Below each motor of a cleaning drone a housing must keep spray and fingers from the windings, yet let in the air that the rotor's fan draws up. Heights are from the top of the arm clamp, distances from the rotor's axis. The housing is gripped between clamp and motor post by four M4 screws, 13 mm fore and aft and 26 mm to each side; 230 N of thrust and 10 N m pass through. The post has a 34 mm spigot that reaches into the clamp and a 68 mm flange. The magnet ring, 108 mm across, spins from 19.5 mm up. A controller's cover begins 58 mm behind the axis, and its tray lies under the rear. Three leads leave rearward in a rubber bush 20.6 mm wide, its underside 8.5 mm up. Make 720 a year.

It is a round, shallow pan, so I turn it from 6061-T6 and mill the openings; anodising protects it from detergent. It is 110 mm across, 18 mm high and 2 mm thick in the wall. That covers the 108 mm ring from below, with 1.5 mm to the spinning edge and 3 mm to the controller's cover.

The floor is 3 mm thick, since the motor's whole load crosses it in the screwed joint. The 10 N m come to 86 N at each screw. A 34.1 mm bore lets the post's spigot through, so the clamp and not the pan centres the motor.

Nine 11 mm holes let in air, 855 mm² in all. They fit between the post's flange at 34 mm radius and the bevelled corner at 47 mm. The three rear positions stay closed, because they would face the controller's tray. There the wall has a 20 mm notch, 8.5 mm up, which squeezes the bush.

The pan alone can't keep all spray from the windings: the nine open holes lie straight under the coils, and the fan draws mist in through them. Smaller holes would still pass mist, and less air. So I ask the motor's designer to order it with its windings and their joints sealed all over in a coat of resin, about 0.2 mm thick. That keeps the wet off the copper and leaves the air its way between the coils; the gap to the magnets must stay free of resin. Over this pan, a motor without that coat isn't fit for use in spray.

CAD program (build123d, mm):

```python
"""Motor cup. z = 0 is on the arm's axis, so the clamp's top is at z = 28 (SADDLE_TOP); x points outward along the arm, and the rear is at -x."""

from math import cos, radians, sin
from build123d import *

CLEAR = {3: 3.4, 4: 4.5, 5: 5.5}
CLAMP_BOSSES = (-39, -13, 13)
BOSS_Y = 26
SADDLE_TOP = 28
MOTOR_SCREWS = [(x, y) for x in CLAMP_BOSSES[1:] for y in (-BOSS_Y, BOSS_Y)]  # from below, through the arm clamp and the cup into the post
CUP_D, CUP_TOP, CUP_FLOOR, CUP_WALL, CUP_BEVEL, VENT_D, VENT_R = 110, 46, 31, 2, 8, 11, 40.5
VENTS = [(VENT_R * cos(radians(a)), VENT_R * sin(radians(a))) for a in range(-120, 121, 30)]  # they pass mist too, so the motor's windings need their coat of resin
PHASE_NOTCH = (20, 36.5)
PILOT_D = 34
ABOVE = (Align.CENTER, Align.CENTER, Align.MIN)


def outline(points, radii=None, plane=Plane.XY):
    """A polygon on a plane; radii maps a corner's index to its radius."""
    with BuildSketch(plane) as sketch:
        with BuildLine():
            Polyline(points, close=True)
        make_face()
        for k, r in (radii or {}).items():
            fillet(sketch.vertices().sort_by_distance((*points[k], 0))[0], r)
    return sketch.sketch


def turned(points):
    """Half the section of a turned piece, as (radius, z)."""
    return outline(points, plane=Plane.XZ)


def cup_profile():
    r, inner = CUP_D / 2, CUP_D / 2 - CUP_WALL
    return [(PILOT_D / 2 + 0.05, SADDLE_TOP), (r - CUP_BEVEL, SADDLE_TOP), (r, SADDLE_TOP + CUP_BEVEL), (r, CUP_TOP - 1), (r - 1, CUP_TOP), (inner, CUP_TOP),
            (inner, CUP_FLOOR + 6), (inner - 6, CUP_FLOOR), (PILOT_D / 2 + 0.05, CUP_FLOOR)]


with BuildPart() as cup:
    revolve(turned(cup_profile()))
    with Locations(*MOTOR_SCREWS):
        Hole(CLEAR[4] / 2)
    with Locations(*VENTS):
        Hole(VENT_D / 2)
    with Locations((-CUP_D / 2, 0, PHASE_NOTCH[1])):
        Box(12, PHASE_NOTCH[0], CUP_TOP, align=ABOVE, mode=Mode.SUBTRACT)

result = cup.part
```
